This is the loose cover of a disposable 96-well culture plate. It keeps dust out, lets incubator gas in and stops condensate wandering between wells. Datum: plate centre, bench at z = 0.

- Plate wall: 123.9 x 81.6 mm outside at z = 2.5, narrowing 1° a side to a 0.6 mm rim at z = 14.35. Both -y corners are cut with 8.5 mm legs; the cover must fit one way only.
- Wells: 12 x 8 at 9 mm pitch, centred; mouths 6.9 mm, rims 8.1 mm outside, at z = 14.35.
- Next plate in a stack: foot rim 126.0 x 83.7 inside, with ribs inside it whose faces stand 124.4 x 82.1 apart; hollow 1.6 deep. It presses with 5 N.
- Stay within 127.76 x 85.48 and leave everything below z = 5 free for grippers.

It must be clear, lift off with under 0.3 N and survive 37 °C and damp. Yearly need: 1,000,000, at low cost.

With under 0.3 N allowed, weight alone holds this cover: 0.19 N in clear polystyrene, injection moulded in a straight-pull tool. The top is 1.2 mm thick and the skirt 1.4 mm.

The skirt clears the wall by 0.39 mm a side, which locates the lid and admits gas. It ends at z = 7.85. Its two cut corners match the wall's, so a lid turned round cannot drop on.

Eight ribs rest on the wall's rim and hold the ceiling 1 mm above it. Each is flat for 3 mm, then ramps at 15°, so that a lid put down askew can be pushed into place.

A ring over each well, 6.9 mm inside at its root like the mouth, holds condensate there. At 0.5 mm high, it leaves 0.5 mm for gas.

On top, a ridge 1 mm high fits inside the next plate's foot ribs with 0.25 mm of play a side. A 0.5 mm chamfer guides it in.

The model, in build123d:

```python
"""Lid, the way up it sits on the plate. Here z = 0 is the skirt's lower edge, 7.85 above the bench."""

from math import sqrt
from build123d import *

DRAFT = 1
BLEND_R = 0.2
LENGTH = 127.76
FOOT_T = 0.9  # foot rim round the hollow underside
FOOT_RIB_REACH = 0.8
WALL_L, WALL_W = 123.9, 81.6
WALL_R = 1.8
CUT = 8.5  # the two keyed corners beside row H
COLUMNS, ROWS, PITCH = 12, 8, 9
SPAN_X, SPAN_Y = (COLUMNS - 1) * PITCH, (ROWS - 1) * PITCH
LID_T, SKIRT_T, LEAD_IN = 1.2, 1.4, 0.5
LID_PLAY = 0.3  # a side, over the wall's foot
SKIRT_DROP = 6.5  # below the wall's rim
VENT = 1  # from the wall's rim to the ceiling
CEILING = SKIRT_DROP + VENT
LID_H = CEILING + LID_T
RING_D, RING_T, RING_H, RING_DRAFT = 8.3, 0.7, 0.5, 10  # condensation rings
REST_T, REST_FLAT, REST_RAMP = 0.7, 3, 15  # rest ribs: their flat from the skirt, then a ramp up to the ceiling
RIDGE_T, RIDGE_H, RIDGE_PLAY = 1, 1, 0.25  # stacking ridge


def wall_outline(grow=0):
    """The plan of the outer wall's foot, grown by so much a side."""
    with BuildSketch(mode=Mode.PRIVATE) as plan:
        Rectangle(WALL_L + 2 * grow, WALL_W + 2 * grow)
        chamfer(plan.vertices().group_by(Axis.Y)[0], CUT + grow * (2 - sqrt(2)))
        fillet(plan.vertices(), WALL_R + grow)
    return plan.sketch


ceiling, top = Plane.XY.offset(CEILING), Plane.XY.offset(LID_H)
inside_l, inside_w = WALL_L + 2 * LID_PLAY, WALL_W + 2 * LID_PLAY
ridge_grow = (LENGTH - WALL_L) / 2 - FOOT_T - FOOT_RIB_REACH - RIDGE_PLAY

with BuildPart() as ring:
    with BuildSketch(Plane.XZ), Locations(((RING_D - RING_T) / 2, CEILING - RING_H / 2)):
        Trapezoid(RING_T, RING_H, 90 - RING_DRAFT, rotation=180)
    revolve(axis=Axis.Z)

# A ridge with a lead-in locates the foot ribs of the next plate in a stack, or the skirt of another lid
with BuildPart() as ridge:
    with BuildSketch(top):
        add(wall_outline(ridge_grow))
    extrude(amount=RIDGE_H, taper=DRAFT)
    chamfer(ridge.edges().group_by(Axis.Z)[-1], LEAD_IN)
    with BuildSketch(top.offset(RIDGE_H)):
        add(wall_outline(ridge_grow - RIDGE_T))
    extrude(amount=-RIDGE_H, taper=DRAFT, mode=Mode.SUBTRACT)

# Eight ribs rest on the wall's rim and hold the vent gap open; their ramps let a lid that is set down askew slide home
with BuildPart() as rests:
    with BuildSketch(ceiling):
        with GridLocations(inside_l - PITCH, SPAN_Y - PITCH, 2, 2):
            Rectangle(PITCH, REST_T)
        with GridLocations(SPAN_X - PITCH, inside_w - PITCH, 2, 2):
            Rectangle(REST_T, PITCH)
    extrude(amount=-VENT, taper=DRAFT)
    with BuildSketch(ceiling.offset(-VENT)):
        Rectangle(inside_l - 2 * REST_FLAT, inside_w - 2 * REST_FLAT)
    extrude(amount=VENT, taper=90 - REST_RAMP, mode=Mode.SUBTRACT)

with BuildPart() as lid:
    # Top and skirt, keyed by the two cut corners
    with BuildSketch():
        add(wall_outline(LID_PLAY + SKIRT_T))
    extrude(amount=LID_H, taper=DRAFT)
    fillet(lid.edges().group_by(Axis.Z)[-1], BLEND_R)
    with BuildSketch():
        add(wall_outline(LID_PLAY))
    extrude(amount=CEILING, taper=DRAFT, mode=Mode.SUBTRACT)
    fillet(lid.faces().filter_by(Plane.XY).sort_by(Axis.Z)[1].edges(), BLEND_R)
    chamfer(lid.faces().sort_by(Axis.Z)[0].inner_wires()[0].edges(), LEAD_IN)
    add([ridge, rests])

    # A condensation ring over each well
    with GridLocations(PITCH, PITCH, COLUMNS, ROWS):
        add(ring)

result = lid.part
```
